A printed nylon block holds a lifting wire on a slotted aluminium bar. Two M5 screws fix it, and nylon creeps under a tight screw, so this part takes the clamping force instead.
- The block is 19 mm thick where each screw passes. It is 20 mm wide, and a wire channel runs close beside one screw, so holes in it should stay small.
- Above, a 10 mm steel washer sits under the screw head.
- Below, the bar's face has a slot 5.2 mm wide under each screw, with a steel nut inside.
- The wire's proof pull is 295 N. Of that, 258 N acts along the bar and 143 N away from it, shared by the two screws.
- Twelve a year.

The sleeve is 19.4 mm long, 0.4 mm more than the block is thick. An equal 19 mm would leave nothing in hand: a printed block can easily come out 0.2 mm too thick, and then the washer would press on the nylon first. Turned to within 0.1 mm, the sleeve still stands at least 0.1 mm proud of such a block. So washer, sleeve and bar form a solid stack and the nylon is only held in place, with about 0.4 mm of play that the wire's pull takes up. Washer and screw head sit 0.4 mm higher for it, and an M5 x 25 screw still has 3.6 mm of thread in the nut. The bore is 5.5 mm for the M5. I keep the outside to 8 mm to spare the block, which leaves a wall of 1.25 mm. With a wall that thin I want steel, and 303 turns easily and doesn't rust. The edges have 0.2 mm chamfers.

The small diameter has a price. At the bar the sleeve stands over a 5.2 mm slot and touches only its two lips, about 8 mm² in all. I therefore limit the clamp to about 1.2 kN a screw, or 150 MPa on the aluminium. Two screws less the 143 N pull still give 0.15 x 2,257 = 339 N of friction, against 258 N along the bar.

CAD program (FreeCAD, mm):

```python
"""Block sleeve."""

import FreeCAD as App
import Part
from FreeCAD import Vector

CLEAR = {2: 2.4, 2.5: 2.9, 3: 3.4, 4: 4.5, 5: 5.5}
CORD_BLOCK = (20, 46, 19)
SLEEVE_D = 8  # the block's screws clamp on steel sleeves, not on the nylon
SLEEVE_PROUD = 0.4  # keeps the washer off a block that is printed too thick


def turned(*profile):
    """A turned shape from the (diameter, z) corners of its section."""
    points = [Vector(d / 2, 0, z) for d, z in profile]
    face = Part.Face(Part.makePolygon(points + points[:1]))
    return face.revolve(Vector(0, 0, 0), Vector(0, 0, 1), 360)


def sleeve(inner, outer, length, edge=0.3):
    return turned((inner + 2 * edge, 0), (outer - 2 * edge, 0), (outer, edge), (outer, length - edge), (outer - 2 * edge, length),
                  (inner + 2 * edge, length), (inner, length - edge), (inner, edge))


def make_block_sleeve():
    return sleeve(CLEAR[5], SLEEVE_D, CORD_BLOCK[2] + SLEEVE_PROUD, 0.2)


result = make_block_sleeve()
Part.show(result)
```
